Five identical members tie the chassis of a small sweeper together beneath its deck, which makes 750 a year. Measured from the vehicle's centreline and the deck's underside, each reaches the inner faces of two side sills at 490 mm left and right. It rests on two lengthwise rails, 50.8 mm wide, centred 170 mm out, with their tops 50.8 mm below the deck. The hardest-worked one takes a rear damper 310 mm out on each side: 5 kN standing, and about 10 kN over a bump. Road spray reaches it from below. The rearmost one also carries the hanger of a support leg, a plate 24.6 mm thick that stands lengthwise and is welded under the middle of the tube, across its whole width.

The deck and the rails leave exactly 50.8 mm of height, so a standard 50.8 mm square tube fits without packing. It is sawn square to 980 mm, which suits a welded frame and needs no tooling.

The damper pushes up 115 mm outside the rail's outer face. At 10 kN that bends the tube with 1.15 kN m. With a 4.76 mm wall the section modulus is about 11.5 cm³, so the stress is about 100 MPa. S355 would stand more, but the welds beside the rail see this load at every bump, and I want it low there.

The sills close both ends. An 8 mm hole in the lower wall, 40 mm to one side of the middle, drains the inside. On the rearmost member the leg's hanger reaches 12.3 mm to each side of the middle: it would cover a hole there completely, and water that gets in would stay. At 40 mm the hole is 24 mm clear of the hanger's face and open at all five places, whichever end of the tube points left. The piece has no other features, so one length serves at all five places.

The part in CadQuery (millimetres):

```python
"""Crossmember. x runs across the vehicle from its centreline; z = 0 is the tube's axis, 25.4 mm below the deck's underside."""

import cadquery as cq

SKIN = 1.9
TUBE = 38.1
HALF = 530
FRAME_X = HALF - SKIN
CROSS = 50.8
FRAME_WALL = 4.76


def box_tube(width, height, wall, length):
    outside = cq.Workplane("XY").box(length, width, height).edges("|X").fillet(1.5 * wall)
    inside = cq.Workplane("XY").box(length, width - 2 * wall, height - 2 * wall).edges("|X").fillet(wall / 2)
    return outside.cut(inside)


piece = box_tube(CROSS, CROSS, FRAME_WALL, 2 * (FRAME_X - TUBE))

# drain, beside the hanger of the support leg
drain = cq.Workplane("XY", origin=(40, 0, -CROSS / 2)).circle(8 / 2).extrude(FRAME_WALL)

result = piece.cut(drain)
```
